A safety switch on a machine's frame has to notice when the plastic side cover is taken off. Its coded magnet travels on the cover and needs a seat that brings it close enough.

Measured outward from the frame: the switch's face is at 8 mm, the cover's inner face is at 25.9 mm, and the floor of a flat recess in it for this seat is at 26.5 mm. The recess is 56 × 18 mm with 6 mm corner radii. The cover is 3 mm ABS, and nothing may show or break through on its outside. The magnet unit is 8 mm thick and has two 3 mm ears with M4 × 10 screws, 34 mm apart. The switch closes within 5 mm; aim for half of that.

The cover is pulled off and put back daily, in a damp place. 600 seats a year.

Between the switch and the recess's floor lie 18.5 mm. The magnet unit takes 8 of them. A pad of 8 mm with 0.15 mm of glue leaves a gap of 2.35 mm, about half of what the switch allows, so the cover may sit a little askew.

The pad is ABS like the cover, so one adhesive suits both faces and they expand alike. It is cut from 8 mm sheet and tapped. At 54 × 16 mm with 5 mm corners it drops into the recess with 1 mm to spare all round, which is enough to locate it while the glue sets.

Two M4 threads stand 34 mm apart. The screws reach 10 - 3 = 7 mm into the pad. That is ten turns, plenty in plastic, and their tips stop 1 mm short of the glue line, so they can't push the pad off or mark the cover.

The model, in build123d:

```python
"""Magnet pad. Bonded into its seat in the side panel. Its glued face lies at z = 0, and z points inward, to the switch."""

from build123d import *

SIDES = (1, -1)  # left, right
LOW_LEVEL_AT = (-90, 440)
LEVEL_AT = (75, 650)
ON_SIDE = {"Low level": (LOW_LEVEL_AT, (28, 22, 6)), "High level": (LEVEL_AT, (28, 22, 6)), "Cover switch": ((108, 420), (20, 14, 8))}
MAGNET_PAD = (54, 16, 8)  # each side panel carries its switch's coded magnet on a pad, 2.35 from the switch's face; it closes within 5


def ears(unit):
    """The two fixing holes of a bought unit."""
    (x, y), (w, h, d) = unit
    return [(x + s * (w / 2 + 7), y) for s in SIDES]


def holes(d, points):
    with Locations(*points):
        Circle(d / 2, mode=Mode.SUBTRACT)


with BuildPart() as p:
    with BuildSketch():
        RectangleRounded(*MAGNET_PAD[:2], 5)
        holes(4, ears(((0, 0), ON_SIDE["Cover switch"][1])))
    extrude(amount=MAGNET_PAD[2])

result = p.part
```
